Two identical brackets hold the ends of the linear actuator that tilts a yard robot's attachment. One stands on a lid and is loaded along its base; the other hangs on a steel plate and is loaded square to it.

From the middle of the mounting face:
- actuator eye 20 mm wide, on an 8 mm cross pin 36 mm up; the eye swings a few degrees on the lid, and up to 11° either way on the steel plate, which tilts with the attachment
- two M6 screws come through the mounting wall at ±16 mm, along the pin's direction
- room of ±35 mm along the pin

Loads are 1,200 N when driving and 2,500 N held at rest, pushing or pulling. It works outdoors, under a cover. 2,000 a year.

The hard case is the bracket on the lid: 2,500 N along the base, 36 mm up. At the floor of the slot, 7 mm up, the two legs carry 2,500 × 29 = 72,500 N mm. With legs 12.3 mm thick and 30 mm deep that is 20 MPa, low for 6061-T6. The pin presses on the legs with 2,500 / (2 × 12.3 × 8) = 13 MPa.

The thick legs are there for the screws. Each M6 thread runs 15 mm up inside a leg and ends well below the pin hole, so no flange is needed and the whole bracket is 45 mm wide. The base bears 15 mm from the screws' line, so each screw pulls at least 2,500 × 36 / 15 / 2 = 3,000 N.

It is a block sawn from flat bar, with one milled slot of 20.4 mm that gives the eye 0.2 mm a side. The pin hole goes through both legs in one pass, so they line up.

The model, in OpenSCAD:

```openscad
// Clevis.

$fn = 96;
eps = 0.01;

CLEVIS = [45, 30, 48];
CLEVIS_EYE = 36;
CLEVIS_SLOT = 20.4;
CLEVIS_FLOOR = 7;
CLEVIS_SCREW = 16;

// A tapped hole that runs down from the origin, with its core hole and the drill's point.
module blind_thread(d, pitch, depth) {
    core = (d - pitch) / 2;
    floor_z = -depth - 3 * pitch;
    rotate_extrude()
        polygon([
            [0, eps], [d / 2, eps], [d / 2, -depth], [core, -depth],
            [core, floor_z], [0, floor_z - core / tan(59)]
        ]);
}

difference() {
    translate([-CLEVIS[0] / 2, -CLEVIS[1] / 2, 0])
        cube(CLEVIS);

    translate([-CLEVIS_SLOT / 2, -CLEVIS[1], CLEVIS_FLOOR])
        cube([CLEVIS_SLOT, 2 * CLEVIS[1], CLEVIS[2]]);

    translate([0, 0, CLEVIS_EYE])
        rotate([0, 90, 0])
            cylinder(d = 8, h = 2 * CLEVIS[0], center = true);

    for (s = [1, -1])
        translate([s * CLEVIS_SCREW, 0, 0])
            rotate([180, 0, 0])
                blind_thread(6, 1, 15);
}
```
